A camera's rear screen tilts on an arm, and this case holds its panel, 81.8 x 54.8 x 3.6 mm. From the centre of the panel's back, in mm, the pivot lies 21.6 up and 3.6 behind; there the arm is 30 wide and 2.4 thick with a 3.8 thick bar, and beside it, from 15.2 to 23.2 at left and right, sit two friction hinges with knurled cases, 3.04 across and 8 long, each turning at 60 N mm. The screen must stop at 135 degrees from the folded arm, a flat cable under 14 wide enters 8 below the pivot, and the folded case may rest on the camera's wall 5.9 behind the panel, but must clear recess edges 43.5 to the right and 29.6 up. It is handled outdoors, and 200,000 are needed a year.

PC is tough enough for a case that is pulled and knocked, and moulding gives tray, hinge lugs and stops in one shot. Only the hinge seats are drilled afterwards, in line, since both must share one axis.

- **Tray:** 85 x 58 mm, with a 1.3 mm floor and walls of about 1.4 mm. The panel has 0.2 mm round it and lies 0.2 mm below the rim, which takes the knocks.
- **Hinge lugs:** two blocks, 8 mm wide, each with a 3 mm hole for a pressed-in hinge. They stand 4.6 mm off the floor, level with the camera's wall. This leaves only 0.8 mm outside the hole, the weakest spot of the part, and the press fit there must be tested.
- **Stop:** six ribs above the pivot, cut to the arm's face at 135 degrees, meet it together. Ribs rather than a block make the floor sink less. They are as thick as the floor, where about 0.6 of it is usual, and the lugs are solid, so shallow dips remain, but under the panel, where they do no harm.
- **Cable:** a slot of 14 x 2.5 mm.

The part in CadQuery (millimetres):

```python
"""Screen case.

The origin is the centre of the floor's outer face, 1.3 behind the panel's back;
x runs to the right, y up and z toward the viewer.
Names in _Y and _Z, and SCREEN_FRONT, are in the camera's frame instead:
y forward from the sensor, z up from the base."""

import math
import cadquery as cq

DRAFT = 1
RECESS_Y = -19.8
SCREEN = (85, 58)
SCREEN_Z = 4
SCREEN_T = 5.1
SCREEN_EDGE = 0.5
HINGE_Y, HINGE_R, HINGE_W, HINGE_L, HINGE_T, HINGE_BAR, HINGE_PLAY = -22.1, 2.3, 30, 45, 2.4, 3.8, 0.2
HINGE_WINDOW = (14, 34)
TILT_DOWN = 45
TILT_UP = 90
TORQUE_CASE = (3, 8)
SCREEN_SLOT = 8
HINGE_Z = SCREEN_Z + HINGE_R + (RECESS_Y - HINGE_Y) * math.sqrt(2)
SCREEN_FRONT = HINGE_Y - HINGE_R
SCREEN_PIVOT = HINGE_Z + HINGE_L - SCREEN_Z - SCREEN[1] / 2


def plan(height, inset):
    """The rounded outline of the screen at a height, moved in by inset."""
    return (
        cq.Sketch()
        .rect(SCREEN[0] - 2 * inset, SCREEN[1] - 2 * inset)
        .vertices()
        .fillet(2 - inset)
        .moved(cq.Location(cq.Vector(0, 0, height)))
    )


grow = -SCREEN_T * math.tan(math.radians(DRAFT))
start = SCREEN_PIVOT + HINGE_BAR / 2 + 0.3

shell = (
    cq.Workplane("XY")
    .placeSketch(plan(0, 0), plan(SCREEN_T - SCREEN_EDGE, grow), plan(SCREEN_T, grow + SCREEN_EDGE))
    .loft(ruled=True)
)
pocket = cq.Workplane("XY").placeSketch(plan(1.3, 1.4), plan(SCREEN_T, 1.3)).loft(ruled=True)

# lugs with the pivot holes
lug_x = HINGE_W / 2 + HINGE_PLAY + TORQUE_CASE[1] / 2
pivot = (
    cq.Workplane("YZ", origin=(0, SCREEN_PIVOT, -HINGE_R))
    .circle(TORQUE_CASE[0] / 2)
    .extrude(HINGE_W, both=True)
)
lugs = (
    cq.Workplane("XY")
    .pushPoints([(-lug_x, SCREEN_PIVOT), (lug_x, SCREEN_PIVOT)])
    .rect(TORQUE_CASE[1], 6)
    .extrude(SCREEN_FRONT - RECESS_Y, taper=0.6)
    .cut(pivot)
)

# ribs that meet the arm when the screen lies level
open_arm = (
    cq.Workplane("XY")
    .box(HINGE_W, 20, 5 + HINGE_T / 2, centered=(True, False, False))
    .translate((0, -20, -HINGE_T / 2))
    .rotate((0, 0, 0), (1, 0, 0), TILT_UP + TILT_DOWN)
    .translate((0, SCREEN_PIVOT, -HINGE_R))
)
ribs = (
    cq.Workplane("XY", origin=(0, start + 2.5, 0))
    .rarray(5, 1, 6, 1)
    .rect(1.3, 5)
    .extrude(0.2 - 2 * HINGE_R, taper=0.6)
    .cut(open_arm)
)

window = (
    cq.Workplane("XY", origin=(0, SCREEN_PIVOT - SCREEN_SLOT, 0))
    .box(HINGE_WINDOW[0], 2.5, 2, centered=(True, True, False))
    .edges("|Z")
    .fillet(0.5)
)

result = shell.cut(pocket).union(lugs).union(ribs).cut(window)
```
